- Closes one end of a servo motor's magnet rotor, anchors the end of its glass bandage and gives a place for balancing putty.
- Datum: the end face of the rotor core, z away from it.
- Shaft: steel, 32 mm seat. On one end of the rotor a 38 mm collar begins at z = 4, and the plate stops against it.
- The magnets beside it are 72 mm over their outside and must not be short-circuited magnetically.
- The bandage, 0.25 mm thick, comes off the magnets at 72 mm. A thin ring will be bonded over its end, and that ring may not stand out past 72.5 mm.
- 3,000 rpm; it must stay tight on the shaft at 150 °C.
- Room: to z = 12.
- 3,000 a year.

The plate lies against the core, close beside the magnets, so it has to be non-magnetic. Aluminium 6061-T6 is, and it turns quickly from hollow bar.

Aluminium grows faster than the steel shaft. A bore of 31.94 mm is 0.06 mm tight and lets go only after 0.06 / (32 × 11.5 × 10⁻⁶) = 163 K, so near 180 °C. The hoop stress at the bore stays under 131 MPa. The web is 4 mm thick to meet the collar.

Outside, a land 2.5 mm long continues the magnets' 72 mm, so the tape leaves them without an edge. A short ramp then leads it down to a 70.2 mm rim. With tape, glue and a thin ring on top, the rim's end still keeps within the rotor's diameter. The rim runs to z = 7.5 and is bored to 63 mm. Putty pressed inside it is thrown outward against the metal and cannot fly off.

CAD program (build123d, mm):

```python
"""Rotor end plate."""

import math
from build123d import *

CHAMFER = 0.5  # lead-ins and broken edges
CORE_D, CORE_SEAT_D = 66, 32
MAGNET_T = 3
ROTOR_D = CORE_D + 2 * MAGNET_T
PLATE_T = 4
PLATE_BORE = CORE_SEAT_D - 0.06  # shrink fit, tight up to 180 C
PLATE_RIM_D, PLATE_RIM_BORE, PLATE_RIM_L, PLATE_LAND = 70.2, 63, 7.5, 2.5


def section(points, rounded=(), radius=0):
    """Half section of a round piece from (radius, z) points; the corners in rounded get the radius."""
    with BuildSketch(Plane.XZ) as half:
        with BuildLine():
            Polyline(*points, close=True)
        make_face()
        if rounded:
            fillet([v for v in half.vertices() if any(math.dist((v.X, v.Y), p) < 1e-6 for p in rounded)], radius)
    return half.sketch


PLATE_OUTSIDE = [(PLATE_RIM_D / 2 - CHAMFER, PLATE_RIM_L), (PLATE_RIM_D / 2, PLATE_RIM_L - CHAMFER), (PLATE_RIM_D / 2, PLATE_T), (ROTOR_D / 2, PLATE_LAND), (ROTOR_D / 2, 0)]
PLATE_INSIDE = [(PLATE_RIM_BORE / 2, PLATE_RIM_L), (PLATE_RIM_BORE / 2, PLATE_T), (PLATE_BORE / 2 + 0.3, PLATE_T), (PLATE_BORE / 2, PLATE_T - 0.3), (PLATE_BORE / 2, 0.3), (PLATE_BORE / 2 + 0.3, 0)]

with BuildPart() as plate:
    revolve(section(PLATE_INSIDE[::-1] + PLATE_OUTSIDE), Axis.Z)

result = plate.part
```
